- Sheet of the rotor core in a ten-pole servo motor. It carries the magnets and closes their flux.
- Shaft: 50.06 mm seat with a keyway 8 mm wide, its floor 22.3 mm from the axis.
- Magnets: 26 mm wide, 4.5 mm thick, flat underneath, glued on in two rows of ten along the core, then wrapped in 0.3 mm of tape.
- Stator: 106 mm bore, twelve teeth with one coil each. The running gap over the tape is 0.7 mm.
- Cogging has to be low, and each row should be straight.
- Peak torque 119 N m; up to 3,000 rpm.
- Needed: 1,250,000 a year.

Working in from the bore gives the seat for the magnets: 53 - 0.7 - 0.3 - 4.5 = 47.5 mm from the axis. The outline is ten flats at that distance. Between them stand ridges 1 mm high that leave 26.2 mm for each magnet, so the magnets locate themselves while the glue cures.

Twelve teeth and ten poles cog every 6°, so the two rows should lie 3° apart. The whole outline is turned by 1.5° against the key tab. Half the sheets are laid over, and the second row lands 3° from the first. One die makes both halves.

The 50 mm bore is 0.06 mm tight on the shaft. The tab is 7.9 mm wide and stops 0.2 mm above the keyway's floor, so it only sets the angle. Ten 5 mm holes lie on a 36 mm radius.

Coils on single teeth send field harmonics into the rotor, hence 0.5 mm electrical steel, stamped in a progressive die.

The part in OpenSCAD (millimetres):

```openscad
// Rotor lamination.

$fn = 192;

lamination_t = 0.5;
poles = 10;
core_flat = 47.5;
magnet_w = 26;
ridge_h = 1;
skew = 3;
core_bore = 50;
core_tab = [8, 2.5];
core_hole = 5;
core_hole_r = 36;

function turned(p, a) = [p.x * cos(a) - p.y * sin(a), p.x * sin(a) + p.y * cos(a)];

// Ten flats, with a ridge between each two magnets; turned by half the skew,
// so that a lamination laid over gives the second row.
module core_outline() {
    edge = magnet_w / 2 + 0.1;
    top = core_flat + ridge_h;
    side = [[top, -edge], [core_flat, -edge], [core_flat, edge], [top, edge]];
    polygon([for (k = [0 : poles - 1], p = side) turned(p, 360 * k / poles + skew / 2)]);
}

module core_holes() {
    for (k = [0 : poles - 1])
        rotate(skew / 2 + 360 * k / poles)
            translate([core_hole_r, 0])
                circle(d = core_hole);
}

module lamination() {
    linear_extrude(lamination_t) {
        difference() {
            core_outline();
            circle(d = core_bore);
            core_holes();
        }
        translate([-core_bore / 2, 0])
            square([2 * core_tab[1], core_tab[0] - 0.1], center = true);
    }
}

lamination();
```
